This piece closes a 2-inch sanitary port on a brewing kettle and carries the heater's tubes, cap and cable grip; 5,000 are needed a year. Measured from its wet face, it needs a 64 mm flange with a 2.85 mm rim and a 20 degree back, a seat on a 56.5 mm circle for a rubber bead 2.2 mm wide and 1.6 mm proud, and a body that clears a 59 mm clamp bore up to 6.5 mm. Six 8 mm tubes on a 32 mm circle pass through and end at 18 mm; a cap seats at 9.5 mm and screws on an M51 × 1.5 thread up to 20 mm; a cable yoke 45 mm wide stands on a floor at 12 mm; and an M4 × 8 earth screw goes in the middle. It sees boiling wort, cleaners and 6 bar, and every joint must be tight.

The face must seal and six tubes must pass without a leak, so I turn the head from 304 bar, with the face and its half-round groove of 1.5 mm radius cut in one chucking.

The tubes are brazed. Their holes are reamed to 8.1 mm, which leaves 0.05 mm a side for the braze, and a 0.5 mm chamfer on the wet face leads the legs in and holds the paste. The plate's 12 mm gives a long joint, and 7.9 mm of steel stays between holes.

The earth hole is blind: drilled 9.7 mm deep, it leaves 2.3 mm, so it cannot leak.

The neck is 56 mm, 1.5 mm a side inside the clamp. Behind the cap's shoulder, a 3 mm relief at 48.8 mm diameter lets the threading tool run out. The collar is bored to 45 mm, so the yoke fits inside it while the cap's thread runs outside.

The model, in OpenSCAD:

```openscad
// Head.

$fn = 96;

FLANGE_D = 64;
RIM = 2.85;
TAPER = 20;  // back of the rim
BEAD_CIRCLE = 56.5;
BEAD_R = 1.5;
EDGE = 0.3;
PLATE_T = 12;
// blind, so the wet face stays shut
EARTH_DRILL = 3.3;
EARTH_DRILL_L = 9.7;
EARTH_TAP_L = 8.5;
NECK_D = 56;
SEAT = 9.5;  // the shoulder for the cap
HEAD_L = 20;
COLLAR_BORE = 45;
THREAD_D = 51;
RELIEF_D = 48.8;
RELIEF_W = 3;
LEAD = 1.1;  // chamfer at the thread's start
LEG_HOLE = 8.1;  // leaves 0.05 a side for the nickel braze
LEG_CHAMFER = 0.5;  // on the wet face: leads the legs in and holds the braze paste
LEG_CIRCLE = 32;
PIN_M = 4;

eps = 0.01;

// Thickness of a flange at diameter d.
function rim_at(d) = RIM + (FLANGE_D - d) / 2 * tan(TAPER);

module head_outline() {
    polygon([
        [0, 0], [FLANGE_D / 2 - EDGE, 0], [FLANGE_D / 2, EDGE], [FLANGE_D / 2, RIM], [NECK_D / 2, rim_at(NECK_D)],
        [NECK_D / 2, SEAT - EDGE], [NECK_D / 2 - EDGE, SEAT], [RELIEF_D / 2, SEAT], [RELIEF_D / 2, SEAT + RELIEF_W],
        [THREAD_D / 2, SEAT + RELIEF_W], [THREAD_D / 2, HEAD_L - LEAD], [THREAD_D / 2 - LEAD, HEAD_L],
        [COLLAR_BORE / 2 + EDGE, HEAD_L], [COLLAR_BORE / 2, HEAD_L - EDGE], [COLLAR_BORE / 2, PLATE_T], [0, PLATE_T]
    ]);
}

module bead() {
    translate([BEAD_CIRCLE / 2, 0])
        circle(r = BEAD_R);
}

module leg_hole() {
    translate([0, 0, -eps]) {
        cylinder(d = LEG_HOLE, h = PLATE_T + 2 * eps);
        cylinder(r1 = LEG_HOLE / 2 + LEG_CHAMFER + eps, r2 = LEG_HOLE / 2, h = LEG_CHAMFER + eps);
    }
}

module earth_hole() {
    translate([0, 0, PLATE_T - EARTH_DRILL_L])
        cylinder(d = EARTH_DRILL, h = EARTH_DRILL_L + eps);
    translate([0, 0, PLATE_T - EARTH_TAP_L])
        cylinder(d = PIN_M, h = EARTH_TAP_L + eps);
}

module head() {
    difference() {
        rotate_extrude()
            difference() {
                head_outline();
                bead();
            }
        for (a = [0 : 60 : 300])
            rotate([0, 0, a])
                translate([LEG_CIRCLE / 2, 0, 0])
                    leg_hole();
        earth_hole();
    }
}

head();
```
